- Closes a cable window in a robot's iron turret and carries the gland through which the moving harness leaves.
- Datum: the window's centre on the turret's flat side, which is left as cast. The window is 92 × 50 mm, and four M5 threads lie at the corners of a 116 × 48 mm rectangle.
- The gland sits at the centre. It has an M36 × 1.5 thread, 10 mm long, a 42 mm hexagon outside and a 5 mm thick lock nut inside.
- The harness loop tugs at the gland with up to 50 N in any direction.
- Indoors, with welding dust; IP40.
- 300 a year.

A flat plate does this job, so I laser cut it from S235 sheet and paint it. It needs no bend and no machining.

The gland's thread limits the thickness. At 3.04 mm, plate and nut take 8.04 of the 10 mm, so the nut engages fully. A 36.5 mm hole lets the thread through without play that matters, since the nut clamps the gland.

The outline is 130 × 62 mm. It puts every screw 7 mm from two edges, with a corner radius of 7 mm round the same centre, and overlaps the window by 19 mm at the ends and 6 mm above and below. That covers the opening as IP40 asks, as long as no gap under the plate reaches 1 mm. With no gasket on a cast face, it doesn't keep out fine dust. The 5.5 mm holes suit M5 screws and take up small errors in the thread positions. A 50 N tug is slight for steel of this thickness.

The model, in FreeCAD:

```python
"""Gland plate."""

import FreeCAD as App
import Part
from FreeCAD import Vector

CLEARANCE = {3: 3.4, 4: 4.5, 5: 5.5, 6: 6.6, 8: 9, 10: 11, 12: 13.5}


def grid(dx, dy, x=0, y=0):
    return [(x + i * dx / 2, y + j * dy / 2) for i, j in ((-1, -1), (1, -1), (1, 1), (-1, 1))]


SHEET_T = 3.04
GLAND_PLATE_SIZE = (130, 62)
GLAND_THREAD = 36


def plate(size, r, t, round_holes=()):
    w, h = size
    part = Part.makeBox(w, h, t, Vector(-w / 2, -h / 2, 0))
    corners = [e for e in part.Edges if e.BoundBox.ZLength > t / 2]
    part = part.makeFillet(r, corners)
    holes = [Part.makeCylinder(d / 2, t + 2, Vector(x, y, -1)) for d, points in round_holes for x, y in points]
    return part.cut(holes)


screws = grid(116, 48)

result = plate(GLAND_PLATE_SIZE, 7, SHEET_T, [(CLEARANCE[5], screws), (GLAND_THREAD + 0.5, [(0, 0)])])
Part.show(result)
```
